- Keeps one waiting electrical wire apart from its neighbours on the way up from its spool.
- Sixteen stand in a row at 38 pitch between two horizontal racks.
- Datum: the upper face of the lower rack. The upper rack's lower face is 856 above it.
- Each rack has round sockets, 28.3 across and 6 deep, with a 12 hole in the floor for the wire.
- The upper rack is lowered over all the tubes at once.
- The racks are then screwed to the rails of a welded steel tower: the lower one on top of its rails, the upper one under its own.
- Wire up to 4.1 thick runs through at about 1 m/s.
- The tube carries only its own weight.
- 192 a year, indoors.

Between the socket floors there are 856 + 2 x 6 = 868 mm. The tube is cut to 865 mm: it stands on the lower floor, enters the upper socket by 3 mm, and has 3 mm to spare.

The welded tower needs that room, as its rails may stand 2 mm closer than drawn (ISO 13920, class A): tubes with only 0.5 mm to spare would then hold the racks 1.5 mm too far apart to go in. At 865 mm there is still 1 mm to spare with the rails 2 mm too close, in case the saw cuts slightly long, and the tube still enters the upper socket by 1 mm with the rails 2 mm too far apart.

At 28 mm outside it drops into the sockets with 0.3 mm of play, so sixteen tubes can be lined up together. Neighbours stand 10 mm apart.

The load is negligible, so the wall can be a thin 1.5 mm. A drawn 6063 tube then weighs about 0.29 kg, and all sixteen 4.7 kg. Steel of the same size would weigh nearly three times as much for no gain.

The bore is 25 mm. The wire is centred by the 12 mm holes and has ample room inside. Sawing is the only shaping, and both ends are deburred, since a burr could jam in the sockets' 0.3 mm of play; the tube stays bare.

CAD program (FreeCAD, mm):

```python
"""Wire tube. z = 0 is its lower end, on the socket's floor, 6 below the upper face of the lower rack."""

import FreeCAD as App
import Part
from FreeCAD import Vector

TOWER_TUBE = (60, 60, 3)
TOWER_LEVELS = (690, 1490, 1630)  # middle of the rails
STORE_TUBE = (28, 1.5)
RACK_T = 12
RACK_SOCKET = 6


def round_tube(d, wall, length):
    outer = Part.makeCylinder(d / 2, length)
    inner = Part.makeCylinder(d / 2 - wall, length + 2, Vector(0, 0, -1))
    return outer.cut(inner)


SIDE = TOWER_TUBE[0]
RACK_Z = (TOWER_LEVELS[0] + SIDE / 2, TOWER_LEVELS[2] - SIDE / 2)

result = round_tube(*STORE_TUBE, RACK_Z[1] - RACK_Z[0] - 2 * (RACK_T - RACK_SOCKET) - 3)  # 3 to spare: the welded rails may stand 2 too close
Part.show(result)
```
